- Turns a piston rod's lift into the outward travel of one gripper jaw, and back. The pivot's centre is the datum.
- Pivot: fixed 8 mm pin, in a pocket 16.2 wide whose floor is 7.9 below the centre, and 12.1 below it on the rod's side
- Rod: 27.93 mm thick, axis 26 inward. A groove 9 high runs round its 13 mm neck and moves 7.25 up and down from pivot height.
- Jaw: underside 11.5 above; a cross slot 9 wide with its roof at 17.7 moves 6.5 to each side of the pivot
- The force ratio must stay the same over the whole stroke
- Load: 5.8 kN at the rod when one jaw is stopped first, a third of that in normal work; greased sliding, 3 million cycles a year
- Quantity: 1,200 a year, without dies

Two arms at a right angle, 14.5 mm to the jaw and 16.2 mm to the rod, end in round noses of 8.96 mm. Both arms swing 26.6° to each side and shorten alike, so the ratio holds at 1.115.

The noses are cut off 2.5 mm past their centres. Full rounds would reach 19 mm up, into the slot's roof, and would also hit the rod's neck.

Hollows of 3.2 mm radius let each nose tilt in its slot. They leave the rod arm's neck 5.7 mm wide and 16 mm thick. Just behind it, 5.8 kN bends the arm with about 345 MPa, and the hollow raises this to some 550 MPa at the surface. A case-hardened steel suits both that and the sliding: a hard skin on a tough core.

The outline is one flat profile, so it is milled together with the pivot hole in one set-up. Running faces are ground after hardening, and the part is blacked to hold grease.

The model, in CadQuery:

```python
"""Lever."""

import math
import cadquery as cq

STROKE = 13  # of each jaw
PISTON_STROKE = 14.5
EDGE = 0.3  # broken edges
RUNNING = 0.04
PIVOT_D = 8
JAW_ARM = 14.5  # from the pivot to a nose's centre
ROD_ARM = JAW_ARM * PISTON_STROKE / STROKE
NOSE_WAY, NOSE_TIP = 9, 2.5  # width of the rod's groove and the jaw's slot; the noses are cut off so far past their centres
NOSE_D = NOSE_WAY - RUNNING
LEVER_T, LEVER_HUB_D = 16, 15
NECK_R, JAW_NECK_ANGLE, ROD_NECK_ANGLE = 3.2, 33, 38  # hollow on each side of a neck, and how far round each nose it begins


def polar(radius, angle):
    return radius * math.cos(math.radians(angle)), radius * math.sin(math.radians(angle))


def lever_outline():
    """The pivot is the origin; the jaw's arm points along +Y and the rod's along -X."""
    hub, nose = LEVER_HUB_D / 2, NOSE_D / 2
    arms = ((JAW_ARM, 90, JAW_NECK_ANGLE), (ROD_ARM, 180, ROD_NECK_ANGLE))
    outer_sides = (-1, 1)  # away from the other arm

    def neck_point(arm, side, radius=nose):
        """Where a nose runs into its neck; further out on that line lies the hollow's centre."""
        length, turn, angle = arm
        return cq.Vector(polar(length, turn)) + cq.Vector(polar(radius, turn + side * (90 + angle)))

    def hollow_middle(hollow, start, end):
        """Halfway along a hollow's arc."""
        return hollow + ((start - hollow) + (end - hollow)).normalized() * NECK_R

    # A straight web joins the two inner hollows, and a tangent joins each outer one to the hub
    hollows = [neck_point(arm, -side, nose + NECK_R) for arm, side in zip(arms, outer_sides)]
    web_offset = cq.Vector(0, 0, 1).cross((hollows[1] - hollows[0]).normalized()) * NECK_R
    paths = []  # round each arm, from the hub to the web
    for arm, side, inner_hollow in zip(arms, outer_sides, hollows):
        length, turn, _ = arm
        hollow = neck_point(arm, side, nose + NECK_R)
        direction = math.degrees(math.atan2(hollow.y, hollow.x))
        across = cq.Vector(polar(1, direction + side * math.degrees(math.acos((hub + NECK_R) / hollow.Length))))
        back_end = hollow - across * NECK_R
        outer_neck, inner_neck = neck_point(arm, side), neck_point(arm, -side)
        web_end = inner_hollow + web_offset
        paths.append([
            across * hub,
            back_end,
            hollow_middle(hollow, back_end, outer_neck),
            outer_neck,
            cq.Vector(polar(length + nose, turn)),
            inner_neck,
            hollow_middle(inner_hollow, inner_neck, web_end),
            web_end,
        ])

    jaw, rod = paths
    return (
        cq.Workplane("XY")
        .moveTo(jaw[0].x, jaw[0].y)
        .lineTo(jaw[1].x, jaw[1].y)
        .threePointArc(jaw[2], jaw[3])
        .threePointArc(jaw[4], jaw[5])
        .threePointArc(jaw[6], jaw[7])
        .lineTo(rod[7].x, rod[7].y)
        .threePointArc(rod[6], rod[5])
        .threePointArc(rod[4], rod[3])
        .threePointArc(rod[2], rod[1])
        .lineTo(rod[0].x, rod[0].y)
        .threePointArc(polar(hub, -45), jaw[0])
        .close()
    )


# The block's left and back sides cut off the noses
block = (
    cq.Workplane("XY")
    .box(2 * ROD_ARM, 2 * JAW_ARM, LEVER_T, centered=False)
    .translate((-ROD_ARM - NOSE_TIP, NOSE_TIP - JAW_ARM, 0))
)
lever = lever_outline().extrude(LEVER_T).intersect(block)
for end in (">Z", "<Z"):
    lever = (
        lever.faces(end)
        .workplane(origin=(0, 0, 0))
        .cskHole(PIVOT_D + RUNNING, PIVOT_D + 2 * EDGE, 90, depth=LEVER_T)
    )

result = lever
```
